- Encloses and cools the driver on the back of a motor.
- Datum: its seating face and the axis; Z rearward, X right, Y up.
- Board: 50.8 mm octagon, top at Z 7.4, with a 15 mm wide tongue to Y 26.2.
- Headers: X 19.7 to 26.9, 17.3 mm long, top at Z 16.4; X −19.7 to −26.9, 21.9 mm long, top at Z 17.3. Plugs come from the rear and reach further in, to X 19.1 and −18.8.
- Five-way switch at Y 21.3, top at Z 10.3, set from outside.
- Capacitors to Z 17.9. Rim tab at top, X −13 to −4.8, to Z 2.7. Inside the rim: four lips on the diagonals, 51.8 mm across, to Z 1.2; two 2.45 mm board pegs at (±17.9, −8), to Z 13.8.
- Hot MOSFETs: 32 mm row at Y −8; shunts at X ±8, Y −4.5 to 1.9. Pad top at Z 10.45.
- M3 × 20 screws at (25.3, 15.7) and its quarter turns; tips at Z −7.6.
- Mounting screws with 7 mm heads pass on a 47.14 mm square.
- IP20, 40 °C. No side slides.
- 30,000 yearly.

Without slides, no opening can be cut sideways. I bevel the back at 45° over 9 mm, so the plug windows and the switch recess open to the rear and the die's two halves form them. Where the halves shut on each other, at the windows and the notch in the rim, the faces lean by 3°. The notch runs to X −13.3 to clear the tab by 0.3 mm. Beside it, a cored screw hole at (−15.7, 25.3), 3.8 mm wide at its mouth with draft, would leave only 0.5 mm of wall at the rim, too thin to cast soundly. So that hole is cast solid and drilled 3.4 mm right through, which leaves 0.7 mm and costs one drilling on each cover. The other three are cored.

Aluminium A380 is die-cast, mostly 2 to 2.7 mm thick, and doubles as the heat sink. A rail, 3.4 mm wide, comes down from the roof to Z 10.45, over the MOSFETs and both shunts.

- **Vents:** two rows of 15 slots, 1.3 mm wide at 2.4 mm pitch, far too narrow for a finger.
- **Switch:** a 13 × 5.4 mm window, centred on the sliders.
- **Screws:** seats at Z 12.4 suit the M3 × 20 length and sink the heads into the corners.
- **Outside:** 57 mm square with corner reliefs for the mounting screws, painted.

CAD program (build123d, mm):

```python
"""Cover."""

import functools
import math
from build123d import *

MOTOR_AF = 56.4
DRIVER_AF = 57
RELIEF_AT = 18.5  # walls of the corner reliefs, from the axis
RELIEF_R = 6
EDGE_R = 2.5
SCREW_X, SCREW_Y = 25.3, 15.7
BELL_L = 11
STACK_L = 54
SPACER_L = 3
COVER_L = 22
STACK_Z = BELL_L
REAR_Z = STACK_Z + STACK_L
SPACER_Z = REAR_Z + BELL_L
COVER_Z = SPACER_Z + SPACER_L
COVER_PLACES = [(SCREW_X, SCREW_Y), (-SCREW_Y, SCREW_X), (-SCREW_X, -SCREW_Y), (SCREW_Y, -SCREW_X)]
DRILLED_PLACE = (-SCREW_Y, SCREW_X)  # cast solid: the wall between a cored hole and the notch would be too thin to fill
M3_CLEAR = 3.4
DRAFT_IN = 3
SHUT_OFF = 3  # lean of the edges at which the halves of a die or mould shut on each other
BELL_ROOM_R = 2
FLOOR_R = 0.8
TAB_X = -8.9
POST_H = 5.8
BOARD_T = 1.6
BOARD_Z = COVER_Z + POST_H
BOARD_TOP_Z = BOARD_Z + BOARD_T
TONGUE_W, TONGUE_Y = 15, 26.2  # carries the switch's outer lands
FET_Y, FET_PITCH, FET_H = -8, 4, 0.8
SHUNT_X = 2 * FET_PITCH
SHUNT_Y = -1.3
SHUNT_L = 6.4
PAD_L = 32
PAD_T = 3
PAD_SQUEEZE = 0.75
HEADER_X = 23.4
HEADER_OUT = 3.5
SIGNAL_L = 21.9
POWER_L = 17.3
DIP_Y = 21.3
COVER_DRAFT, COVER_WALL = 1, 2
BEVEL_L, BACK_AF, BACK_R, BEVEL_BLEND, SHOULDER_BLEND = 9, 39, 4.5, 1.5, 2
COVER_ROOM_AF, COVER_ROOM_DRAFT = 52.2, 1.5
COVER_SEAT_Z = 12.4
COVER_SEAT_D = 6
COVER_BOSS_D = 8.6
WINDOW_X, WINDOW_Z, WINDOW_PLAY, GROOVE_PLAY = 18.6, 7.6, 0.4, 0.5
RECESS_W, RECESS_Y, RECESS_Z, RECESS_WALL = 15.6, 18.6, 12.1, 1.3  # reaches 0.9 past the bevel to uncover a standard switch
DIP_WINDOW = (13, 2 * (DIP_Y - RECESS_Y))  # centred on the switch, with room for a pen behind each slider
NOTCH_W, NOTCH_L = 8.8, 5
VENTS, VENT_PITCH, VENT_W, VENT_DRAFT = 15, 2.4, 1.3, 2
VENT_OUT, VENT_SHORT, VENT_END_IN = 17.8, 16.6, 12.2
VENT_TOP_IN, VENT_BOTTOM_IN = 9.3, 10.7
FIELD_DEEP, FIELD_R, FIELD_RIM = 0.5, 3, 0.2  # each row of slots lies in a sunk field
RAIL_W = 3.4
BOTTOM = (Align.CENTER, Align.CENTER, Align.MIN)


def lean(height, degrees):
    return height * math.tan(math.radians(degrees))


def row(count, pitch):
    return [(k - (count - 1) / 2) * pitch for k in range(count)]


def outline(across, z=0):
    """The square section with its four corner reliefs, which clear the mounting screws."""
    grown = (across - MOTOR_AF) / 2
    with BuildSketch(Plane.XY.offset(z)) as section:
        Rectangle(across, across)
        with GridLocations(2 * (RELIEF_AT + grown) + across, 2 * (RELIEF_AT + grown) + across, 2, 2):
            RectangleRounded(across, across, RELIEF_R - grown, mode=Mode.SUBTRACT)
        fillet([v for v in section.vertices() if max(abs(v.X), abs(v.Y)) > across / 2 - 0.01], EDGE_R + grown)
    return section.sketch


def octagon(across, radius=0, z=0):
    with BuildSketch(Plane.XY.offset(z)) as section:
        RegularPolygon(across / 2, 8, major_radius=False, rotation=22.5)
        if radius:
            fillet(section.vertices(), radius)
    return section.sketch


def edges_at(part, z):
    return part.edges().filter_by(lambda edge: all(abs((edge @ t).Z - z) < 0.001 for t in (0, 0.5, 1)))


def cooled_strip(width, radius, z=0):
    """Covers the row of MOSFETs, with a finger over each shunt."""
    with BuildSketch(Plane.XY.offset(z)) as strip:
        with Locations((0, FET_Y)):
            Rectangle(PAD_L, width)
        with Locations((SHUNT_X, FET_Y), (-SHUNT_X, FET_Y)):
            Rectangle(width, SHUNT_Y + SHUNT_L / 2 - FET_Y, align=(Align.CENTER, Align.MIN))
        fillet(strip.vertices(), radius)
    return strip.sketch


PAD_Z = BOARD_TOP_Z + FET_H - PAD_SQUEEZE  # the pad is drawn free, into the MOSFETs and shunts that it presses on
WINDOWS = [(1, POWER_L + 2 * WINDOW_PLAY), (-1, SIGNAL_L + 2 * WINDOW_PLAY)]  # side, width


def bevel(back_af, back_r, back_z, blend):
    """All that lies inside the 45 degree bevel round the back."""
    with BuildPart() as part:
        with BuildSketch(Plane.XY.offset(-1)):
            RectangleRounded(back_af + 2 * (back_z + 1), back_af + 2 * (back_z + 1), back_r + back_z + 1)
        extrude(amount=back_z + 1, taper=45)
        fillet(edges_at(part, back_z), blend)
    return part.part


@functools.cache
def cover_skin():
    with BuildPart() as skin:
        extrude(outline(DRIVER_AF), amount=COVER_L, taper=COVER_DRAFT)
        add(bevel(BACK_AF, BACK_R, COVER_L, BEVEL_BLEND), mode=Mode.INTERSECT)
        sides = skin.faces().filter_by(lambda face: abs(face.normal_at().Z) < 0.1)
        fillet(sides.edges().filter_by(lambda edge: min(v.Z for v in edge.vertices()) > COVER_L / 2), SHOULDER_BLEND)
    return skin.part


@functools.cache
def cover_room():
    """What the core of the die forms."""
    roof_z, rail_z, boss_z = COVER_L - COVER_WALL, PAD_Z + PAD_T - COVER_Z, COVER_SEAT_Z - COVER_WALL
    with BuildPart() as room:
        extrude(octagon(COVER_ROOM_AF, BELL_ROOM_R), amount=WINDOW_Z, taper=COVER_ROOM_DRAFT)
        extrude(room.faces().sort_by(Axis.Z)[-1], amount=roof_z - WINDOW_Z, taper=SHUT_OFF)  # the wall leans more above the sills of the plug windows
        add(bevel(BACK_AF - 1.6, BACK_R - 0.8, roof_z, FLOOR_R), mode=Mode.INTERSECT)
        # backing of the screw seats and of the switch recess, and the rail over the MOSFETs and shunts
        with Locations((0, 0, boss_z)), Locations(*COVER_PLACES):
            Cone(COVER_BOSS_D / 2, COVER_BOSS_D / 2 + lean(COVER_L, 2), COVER_L, align=BOTTOM, mode=Mode.SUBTRACT)
        with BuildSketch(Plane.XY.offset(RECESS_Z - RECESS_WALL)):
            with Locations((0, RECESS_Y - 1.6 + BEVEL_L)):
                RectangleRounded(RECESS_W + 3.2, 2 * BEVEL_L, 1)
        extrude(amount=COVER_L, taper=-COVER_ROOM_DRAFT, mode=Mode.SUBTRACT)
        extrude(cooled_strip(RAIL_W, 1, rail_z), amount=roof_z - rail_z + 1, taper=-2, mode=Mode.SUBTRACT)
        # grooves that let the headers and the board's tongue pass, and the notch for the spacer's tab
        with BuildSketch():
            for side, width in WINDOWS:
                with Locations((side * (HEADER_X + HEADER_OUT + GROOVE_PLAY - 2), 0)):
                    Rectangle(4, width)
        extrude(amount=WINDOW_Z, taper=1)
        with BuildSketch():
            with Locations((0, TONGUE_Y + GROOVE_PLAY - 2)):
                RectangleRounded(TONGUE_W + 2, 4, 0.8)
        extrude(amount=BOARD_TOP_Z - COVER_Z + 1.5, taper=1)
        with BuildSketch():
            with Locations((TAB_X, DRIVER_AF / 2)):
                Rectangle(NOTCH_W, 8)
        extrude(amount=NOTCH_L, taper=SHUT_OFF)
    return room.part


def vent_fields(grown=0, z=0):
    """The two stepped fields on the back that the slots fill."""
    places = row(VENTS, VENT_PITCH)
    half_w, step_x, recess_x = places[-1] + VENT_W / 2, places[-3] + VENT_W / 2, places[-4] - VENT_W / 2
    with BuildSketch(Plane.XY.offset(z)) as fields:
        RectangleRounded(2 * (half_w + grown), 2 * (VENT_OUT + grown), FIELD_R + grown)
        with Locations((0, (VENT_TOP_IN - VENT_BOTTOM_IN) / 2)):
            Rectangle(BACK_AF, VENT_TOP_IN + VENT_BOTTOM_IN - 2 * grown, mode=Mode.SUBTRACT)
        with GridLocations(2 * (step_x + grown) + BEVEL_L, 0, 2, 1):
            Rectangle(BEVEL_L, 2 * (VENT_END_IN - grown), mode=Mode.SUBTRACT)
        with Locations((0, VENT_SHORT + grown + BEVEL_L / 2)):
            Rectangle(2 * (recess_x - grown), BEVEL_L, mode=Mode.SUBTRACT)
    return fields.sketch


with BuildPart() as cover:
    add(cover_skin())
    add(cover_room(), mode=Mode.SUBTRACT)
    with BuildSketch(Plane.XY.offset(WINDOW_Z)):
        for side, width in WINDOWS:
            with Locations((side * (WINDOW_X + BEVEL_L), 0)):
                RectangleRounded(2 * BEVEL_L, width - 0.2, 0.5)
    extrude(amount=COVER_L - WINDOW_Z, taper=-1.5, mode=Mode.SUBTRACT)
    with BuildSketch(Plane.XY.offset(RECESS_Z)):
        with Locations((0, RECESS_Y + BEVEL_L)):
            RectangleRounded(RECESS_W, 2 * BEVEL_L, 0.8)
    extrude(amount=COVER_L - RECESS_Z, taper=-1.5, mode=Mode.SUBTRACT)
    with BuildSketch(Plane.XY.offset(RECESS_Z)):
        with Locations((0, DIP_Y)):
            RectangleRounded(*DIP_WINDOW, 0.5)
    extrude(amount=-RECESS_WALL, taper=DRAFT_IN, mode=Mode.SUBTRACT)
    extrude(vent_fields(FIELD_RIM, COVER_L), amount=-FIELD_DEEP, taper=VENT_DRAFT, mode=Mode.SUBTRACT)
    with BuildSketch(Plane.XY.offset(COVER_L)):
        with GridLocations(VENT_PITCH, 0, VENTS, 1):
            Rectangle(VENT_W, BACK_AF)
        add(vent_fields(), mode=Mode.INTERSECT)
    extrude(amount=-COVER_WALL, taper=VENT_DRAFT, mode=Mode.SUBTRACT)
    with Locations(*[place for place in COVER_PLACES if place != DRILLED_PLACE]):
        Cone(M3_CLEAR / 2 + lean(COVER_SEAT_Z, 1), M3_CLEAR / 2, COVER_SEAT_Z, align=BOTTOM, mode=Mode.SUBTRACT)
    with Locations(DRILLED_PLACE):
        Cylinder(M3_CLEAR / 2, COVER_SEAT_Z, align=BOTTOM, mode=Mode.SUBTRACT)
    for k in range(4):
        with BuildSketch(Plane.XY.offset(COVER_SEAT_Z)):
            with Locations(Rot(0, 0, 90 * k)), Locations((SCREW_X + COVER_SEAT_D / 2, SCREW_Y + COVER_SEAT_D / 2)):
                RectangleRounded(2 * COVER_SEAT_D, 2 * COVER_SEAT_D, COVER_SEAT_D / 2)
        extrude(amount=COVER_L - COVER_SEAT_Z, taper=-2, mode=Mode.SUBTRACT)

result = cover.part
```
